- Works a sleeve gripper's lugs through a long rod.
- Runs in a 63 mm hard anodised aluminium bore, at 6 bar, from either side.
- Datum: the upper stop face, measured downward. The lower stop face is at 66 mm, and the stroke is 30 mm.
- Air enters through 4 mm holes in the bore's wall, at 3 and 63 mm.
- The steel rod is 16 mm across, with an M8 thread in its end. With the piston up, that end is at 26 mm.
- 1,870 N down to grip, 1,750 N up to release.
- No air may pass from one side to the other, along the rod's joint included.
- Little lubrication, two shifts. 3,000 needed yearly.

Stops and stroke leave a length of 66 − 30 = 36 mm. A full-width piston would cover the air holes at both ends. So each end has a boss of 30 mm, 6 mm high, which takes the stop and leaves a ring of air at the port.

The body between is 24 mm long and 62.92 mm across. It is brass, which slides on the hard anodised wall without a separate guide ring. A groove in its middle holds one O-ring of 3.5 mm cord, with a 9.6 mm land on each side.

The rod sits 10 mm deep in a 16.04 mm socket. Pushing force goes straight into its end. On the way back an M8 screw, sunk in the upper boss, pulls with 1,750 / 36.6 = 48 MPa. Retaining compound in the socket seals the screw's hole.

Every face is round, so it is turned from bar.

The model, in CadQuery:

```python
"""Piston."""

import cadquery as cq

CLEARANCE = {4: 4.5, 5: 5.5, 6: 6.6, 8: 9, 10: 11, 12: 13.5, 16: 17.5, 20: 24}
LEAD_IN = 0.5
PLAY = 0.04

HEAD_PLAY = 0.08
AIR_BORE = 63
AIR_GROOVE = (57.2, 4.8)
PUSH_ROD_D = 16
PISTON_BOSS = (30, 6)
ROD_SOCKET = 10
HEAD_LENGTH = 24
LENGTH = HEAD_LENGTH + 2 * PISTON_BOSS[1]

# Head with a boss on each side
piece = (
    cq.Workplane("XY")
    .circle(PISTON_BOSS[0] / 2)
    .extrude(LENGTH)
    .union(
        cq.Workplane("XY", origin=(0, 0, PISTON_BOSS[1]))
        .circle((AIR_BORE - HEAD_PLAY) / 2)
        .extrude(HEAD_LENGTH)
    )
)

# Screw head recess, clearance hole and push rod socket
piece = (
    piece
    .cut(cq.Workplane("XY").circle(CLEARANCE[8] / 2).extrude(LENGTH))
    .cut(cq.Workplane("XY").circle(15 / 2).extrude(9))
    .cut(
        cq.Workplane("XY", origin=(0, 0, LENGTH - ROD_SOCKET))
        .circle((PUSH_ROD_D + PLAY) / 2)
        .extrude(ROD_SOCKET)
    )
)

# Lead-ins: both ends, the clearance hole, the rims of the head
piece = piece.faces("<Z or >Z").edges("%CIRCLE").chamfer(LEAD_IN)
piece = piece.edges("%CIRCLE").edges(cq.selectors.RadiusNthSelector(0)).chamfer(LEAD_IN)
piece = piece.edges("%CIRCLE").edges(cq.selectors.RadiusNthSelector(-1)).chamfer(LEAD_IN)

# Seal groove
groove = (
    cq.Workplane("XY", origin=(0, 0, (LENGTH - AIR_GROOVE[1]) / 2))
    .circle(AIR_GROOVE[0])
    .circle(AIR_GROOVE[0] / 2)
    .extrude(AIR_GROOVE[1])
)

result = piece.cut(groove)
```
